Design the front handle of a drive caddy. It draws the drive into a 25 N connector, pushes it out, then serves as pull handle: 30 N, 59 mm from the pivot. Datum: pivot axis and mid height; x back, y left.

- Pivot: 2.8 mm pin between ears 6.2 apart, radius 4. Swing 45°, stopped at x 8.3–10.5, y 2.5.
- Bay's right wall: inner face y −6.8, front edge x −5.5, slot x 1.1–8.
- Frame: wall at x 8, between the ears open to x 9.6 and, at y −4.4 to 2.5, to 10.5; keeper for the latch's hook at y 62.8–64.1, from the wall forward to x −8.1, up to 12.2 high; apron at y 7.9–53.9, z −8.5 to −7.3 behind x −1.
- Return spring: 5.8 mean diameter, 0.7 wire, 4 high; legs 9.5 long to the frame, back and left at 45°, and 5 long to the lever, straight left.
- Latch: 12 high, legs within y 55.6–62.4; its barb catches at x 2.9.
- Lens: two 2 × 5.1 blocks at y 68.2, z ±3.45, on a 1.2 flange slotted for a stud at y 66.4.
- Contact comb: four 1.8 holes at x −6.2, y 12.6–49.2; eight fingers, 3.3 wide, pitch 6.1.

Neighbours stack at 17.5. It passes 0.5 l/s of air beside live electronics. We build 100,000 a year.

A hollow box in PC-ABS V0 gives a stiff handle with an air path through it. It is injection moulded: the cavity forms the face, the core the hollow, and slides the top, underside and hub.

The face is 17 mm high, which leaves 0.5 mm to the next caddy. Its honeycomb has openings 4.7 mm across flats, about 310 mm² in all.

The 6 mm hub carries three working shapes. The claw reaches 10.4 mm sideways into the bay's slot. The lug meets the open stop, where a 30 N pull square to the lever gives 30 × 59 / 9 ≈ 200 N; its root is the weak point and needs testing. A ring groove underneath holds the return spring. Beside the hub, the body's slanted heel pushes on the wall's front edge.

Moulded studs are melted over the lens and the contact comb, so neither needs a screw. Two slits in the latch chamber's wall free a tongue that snaps over the latch's barb.

The model, in CadQuery:

```python
"""Lever. The origin lies 12 behind the pivot axis and 31.6 to its left, at mid height."""

import cadquery as cq
from math import cos, radians, tan

DRAFT = 0.6
CROSS = 4
PIVOT = (-12, -31.6)
APRON_X = -13
APRON_T = 1.2
FRONT, FACE_T, FACE_H, FACE_Y, BODY_H, NOTCH, NOTCH_R, REAR = -22, 1.6, 17, (-40, 39.4), 16.2, (-16.8, -26), 5, -4.35
OVERTRAVEL = 1  # the lever's free end presses this far past its rest, so that the hook drops in
BACK = FRONT + FACE_T
HEEL = [(BACK, -39.7), (-18.6, -39), (NOTCH[0], -36.4)]
HUB_H = 6
HUB_R = 1.5
HUB = [(-5.5, 6), (6.8, 6), (6.8, -3.3), (8.8, -5.3), (2.6, -10.4), (1.2, -9.7), (1.7, -4.5), (-5.5, -4.5)]
HUB_FILLETS = {HUB[2]: 2.5, HUB[3]: 0.4, HUB[5]: 0.8, HUB[6]: 2}
VENT, VENT_PITCH, VENT_Y, VENT_COLUMNS, GRILLE_H = 4.7, 6.1, 19, 8, 12.6
RECESS_Y, RECESS_DEEP, LATCH_WINDOW, SCOOP = (-34.7, -27), 0.4, 33, 0.6
GRIP_AT, GROOVES, GROOVE_PITCH, GROOVE, DISH_R, DISH_DEEP = (-14.5, 30.1), 5, 2.35, (1.4, 11.8, 0.85), 25, 0.6
LENS_Y, LENS_Z, LENS = 36.6, 3.45, (2.2, 5.3)
FLANGE_T = 1.2
STUD_Y = 34.8
STUD_D = 1.5
STUD_HEAD = (2.8, 0.65)
BAFFLE = (1.7, 1.3)
BORE, BOSS_D, GROOVE_D, GROOVE_TOP, CLAW_CORE, CORE_D, WEB_T = 2.9, 4.8, 7.1, 1, (4.2, -5.4), 1.8, 1.4
AIR_Y, AIR_W, FLOOR, CEILING, COVE, ACCESS_D = -0.7, 46.3, -5.7, 6.9, 3, 3.4
CHAMBER_Y, CHAMBER_H, GUIDE, SNAP, LATCH_PLAY = (24, 38.1), 12.4, (1.4, 1.1), (1.2, 4), 0.1
LEG_T = 1.9
FIXED_Y = CHAMBER_Y[0], CHAMBER_Y[0] + LEG_T
BARB_X = -9
WIRE = 0.7
COIL_R = 2.9
COIL_Z = -2.6
FRAME_LEG = (45, 9.5)
LEVER_LEG = (90, 5)
FOIL = 0.15
FINGERS = 8
FINGER_PITCH = 6.1
FINGER_W = 3.3
ARCH_X = -10.4
ARCH_SPAN = 7.8
FINGER_Y = [AIR_Y + (k - (FINGERS - 1) / 2) * FINGER_PITCH for k in range(FINGERS)]
STAKE_X = -18.2
STAKE_D = 1.6
STAKE_HEAD = (2.8, 0.6)
TONGUE_Y = [y + FINGER_PITCH / 2 for y in FINGER_Y[::2]]


def panel(plane, offset, u, v):
    """The rectangle u[0]..u[1], v[0]..v[1] on the offset plane."""
    return (
        cq.Workplane(plane)
        .workplane(offset=offset)
        .center(sum(u) / 2, sum(v) / 2)
        .rect(u[1] - u[0], v[1] - v[0])
    )


def about(middle, size):
    return middle - size / 2, middle + size / 2


def rounded(sketch, radius, *points):
    """The sketch with its corners at the points filleted."""
    for point in points:
        sketch = sketch.vertices(cq.selectors.NearestToPointSelector((*point, 0))).fillet(radius).reset()
    return sketch


def stud(plane, d, grip, head):
    """A heat stake through a piece as thick as grip, with its end melted down to a head."""
    shank = cq.Workplane(plane).circle(d / 2).extrude(grip, taper=DRAFT)
    return shank.union(cq.Workplane(plane).workplane(offset=grip).circle(head[0] / 2).extrude(head[1]))


def chamber(x, y, z, cove=0):
    """A room that measures y by z at its bottom x, and widens by the draft towards the open rear."""
    depth = REAR + 2 - x
    growth = depth * tan(radians(DRAFT))
    mouth = cq.Sketch().rect(y[1] - y[0] + 2 * growth, z[1] - z[0] + 2 * growth)
    if cove:
        mouth = mouth.vertices("<X and <Y").fillet(cove + growth)
    return (
        cq.Workplane("YZ", origin=(REAR + 2, sum(y) / 2, sum(z) / 2))
        .placeSketch(mouth)
        .extrude(-depth, taper=DRAFT)
    )


def rib(y, z):
    """A rib that stands on the back of the face and narrows towards the rear."""
    return panel("YZ", BACK, y, z).extrude(REAR + 2 - BACK, taper=DRAFT)


def lever_room():
    # Air chamber, and latch chamber with two guide ribs and a baffle between the lights; the wall between is slit into a tongue that
    # snaps over the latch's barb
    air = chamber(BACK, about(AIR_Y, AIR_W), (FLOOR, CEILING), COVE)
    latch = chamber(BACK, CHAMBER_Y, about(0, CHAMBER_H))
    for side in (-1, 1):
        guide_y = FIXED_Y[1] + LATCH_PLAY, FIXED_Y[1] + LATCH_PLAY + GUIDE[0]
        latch = latch.cut(rib(guide_y, about(side * CHAMBER_H / 2, 2 * GUIDE[1])))
    latch = latch.cut(rib(about(CHAMBER_Y[1], 2 * BAFFLE[0]), about(0, BAFFLE[1])))
    wall = AIR_Y + AIR_W / 2 - 0.5, FIXED_Y[0] + 0.5
    slit = chamber(BACK, wall, about(0, SNAP[1] + 2)).cut(
        rib((FIXED_Y[0] - SNAP[0], FIXED_Y[1]), about(0, SNAP[1]))
    )
    barb = chamber(BARB_X - LATCH_PLAY, wall, about(0, SNAP[1] + 1))
    return air.union(latch).union(slit).union(barb)


def hub_room():
    # The hub's underside: a ring groove for the spring, a slot for its short leg, a relief in which the long one swings, and coring
    under = cq.Workplane("XY").workplane(offset=GROOVE_TOP)
    slot = panel("XY", GROOVE_TOP, (-COIL_R - WIRE / 2, WIRE - COIL_R), (0, LEVER_LEG[1] + 0.3)).extrude(-FACE_H)
    relief = (
        cq.Workplane("XY")
        .workplane(offset=COIL_Z + WIRE / 2 + 0.25)
        .polyline([
            (0, -GROOVE_D / 2),
            (FRAME_LEG[1] + 1, -GROOVE_D / 2),
            (FRAME_LEG[1] + 1, FRAME_LEG[1] + 1 - COIL_R),
            (0, -COIL_R),
        ])
        .close()
        .extrude(-HUB_H)
    )
    return (
        under.circle(GROOVE_D / 2).extrude(-FACE_H)
        .union(slot)
        .union(relief)
        .cut(under.circle(BOSS_D / 2).extrude(-FACE_H, combine=False))
        .union(under.pushPoints([CLAW_CORE]).circle(CORE_D / 2).extrude(-FACE_H, combine=False))
    )


nx, ny = NOTCH
# Body, notched for the frame's ears; its heel bears on the bay's front edge, and its rounded rear edges slip past the next caddy
tip = -CROSS - OVERTRAVEL, FACE_Y[1] - 0.05
start = BACK - 0.5, HEEL[0][1]
profile = cq.Sketch().polygon([start, *HEEL, NOTCH, (REAR, ny), tip, (BACK - 0.5, tip[1]), start])
profile = rounded(profile, NOTCH_R, NOTCH)
profile = rounded(profile, 2, HEEL[1])
profile = rounded(profile, 0.6, HEEL[2], (REAR, ny))
rims = cq.selectors.NearestToPointSelector((REAR, AIR_Y, BODY_H / 2)) + cq.selectors.NearestToPointSelector(
    (REAR, AIR_Y, -BODY_H / 2)
)
body = (
    cq.Workplane("XY")
    .placeSketch(profile)
    .extrude(BODY_H / 2, taper=DRAFT)
    .mirror("XY", union=True)
    .edges(rims)
    .fillet(0.5)
)
lever = (
    panel("YZ", FRONT, FACE_Y, about(0, FACE_H))
    .extrude(FACE_T)
    .edges("|X")
    .fillet(0.8)
    .faces("<X")
    .edges()
    .fillet(0.5)
    .union(body)
)

# Hub, with the claw that bears in the bay's slot and the lug that stops the open lever
hub = cq.Sketch().polygon([*HUB, HUB[0]])
for corner, radius in HUB_FILLETS.items():
    hub = rounded(hub, radius, corner)
hub = hub.circle(BORE / 2, mode="s")
lever = lever.union(cq.Workplane("XY", origin=(*PIVOT, -HUB_H / 2)).placeSketch(hub).extrude(HUB_H))
flare = panel("YZ", PIVOT[0], (ny - HUB_R, ny + 1), about(0, HUB_H + 2 * HUB_R)).extrude(HUB[1][0])
flare = flare.cut(
    cq.Workplane("YZ")
    .workplane(offset=PIVOT[0])
    .pushPoints([(ny - HUB_R, side * (HUB_H / 2 + HUB_R)) for side in (-1, 1)])
    .circle(HUB_R)
    .extrude(HUB[1][0])
)
lever = lever.union(flare).cut(hub_room().translate((*PIVOT, 0)))

# Coring in front of the ears, from above and below
core = (
    cq.Sketch()
    .polygon([
        (BACK + 0.2, HEEL[2][1]),
        (nx - 1.1, HEEL[2][1]),
        (nx - 1.1, ny - 3.7),
        (nx + 0.7, ny + 0.3),
        (BACK + 0.2, ny + 0.3),
        (BACK + 0.2, HEEL[2][1]),
    ])
    .vertices()
    .fillet(0.9)
)
for side in (-1, 1):
    lever = lever.cut(
        cq.Workplane("XY")
        .workplane(offset=side * BODY_H / 2)
        .placeSketch(core)
        .extrude(side * (WEB_T - BODY_H) / 2, taper=DRAFT)
    )
lever = lever.cut(lever_room())

# Studs that are staked over the lens and over the finger spring
lever = lever.union(stud(cq.Plane((BACK, STUD_Y, 0), (0, 1, 0), (1, 0, 0)), STUD_D, FLANGE_T, STUD_HEAD))
# Holes in the floor, through which the finger spring's studs are moulded and staked
for y in TONGUE_Y:
    lever = lever.cut(cq.Workplane("XY", origin=(STAKE_X, y, 0)).circle(ACCESS_D / 2).extrude(-FACE_H))
    lever = lever.cut(panel("XY", 0, (BACK, STAKE_X), about(y, ACCESS_D)).extrude(-FACE_H))
for y in TONGUE_Y:
    plane = cq.Plane((STAKE_X, y, CEILING + 0.1), (1, 0, 0), (0, 0, -1))
    lever = lever.union(stud(plane, STAKE_D, FOIL + 0.1, STAKE_HEAD))

# Honeycomb, latch window and lens windows
face = cq.Workplane("YZ").workplane(offset=FRONT)
vents = (
    face.pushPoints([
        (VENT_Y - k * VENT_PITCH * cos(radians(30)), row * VENT_PITCH)
        for k in range(VENT_COLUMNS)
        for row in ((-1, 0, 1) if k % 2 else (-0.5, 0.5))
    ])
    .polygon(6, VENT / cos(radians(30)))
    .extrude(FACE_T)
    .intersect(panel("YZ", FRONT, FACE_Y, about(0, GRILLE_H)).extrude(FACE_T))
)
lever = (
    lever.cut(vents)
    .cut(panel("YZ", FRONT, (CHAMBER_Y[0], LATCH_WINDOW), about(0, CHAMBER_H)).extrude(FACE_T))
    .cut(face.pushPoints([(LENS_Y, LENS_Z), (LENS_Y, -LENS_Z)]).rect(*LENS).extrude(FACE_T))
)

# Recess for a capacity label, and the thumb scoop beside the latch
lever = lever.cut(
    panel("YZ", FRONT, RECESS_Y, about(0, GRILLE_H)).extrude(RECESS_DEEP).edges("|X").fillet(0.4)
)
lever = lever.cut(
    cq.Workplane("XY")
    .workplane(offset=-CHAMBER_H / 2)
    .polyline([
        (FRONT, VENT_Y - 3),
        (FRONT, FIXED_Y[0]),
        (FRONT + SCOOP, FIXED_Y[0]),
        (FRONT + SCOOP, FIXED_Y[0] - 1),
    ])
    .close()
    .extrude(CHAMBER_H)
)

# Slots for the fingers
lever = lever.cut(
    cq.Workplane("XY")
    .pushPoints([(ARCH_X, y) for y in FINGER_Y])
    .rect(ARCH_SPAN + 0.3, FINGER_W + 0.3)
    .extrude(BODY_H / 2)
    .edges("|Z")
    .fillet(0.4)
)

# Relief underneath for the frame's apron
for x, y in (
    ((BACK, 0), (AIR_Y - AIR_W / 2, AIR_Y + AIR_W / 2 + 0.3)),
    ((APRON_X - 0.6, 0), (ny - NOTCH_R, AIR_Y)),
):
    lever = lever.cut(panel("XY", -FACE_H / 2, x, y).extrude(APRON_T + 0.4))

# Ribbed finger dish
lever = lever.cut(
    cq.Workplane("XY", origin=(*GRIP_AT, BODY_H / 2))
    .rarray(GROOVE_PITCH, 1, GROOVES, 1)
    .rect(*GROOVE[:2])
    .extrude(-GROOVE[2])
)
dish_w = GROOVE_PITCH * (GROOVES - 1)
lever = lever.cut(
    cq.Workplane("YZ", origin=(GRIP_AT[0] - dish_w / 2, GRIP_AT[1], BODY_H / 2 + DISH_R - DISH_DEEP))
    .circle(DISH_R)
    .extrude(dish_w)
)

result = lever
```
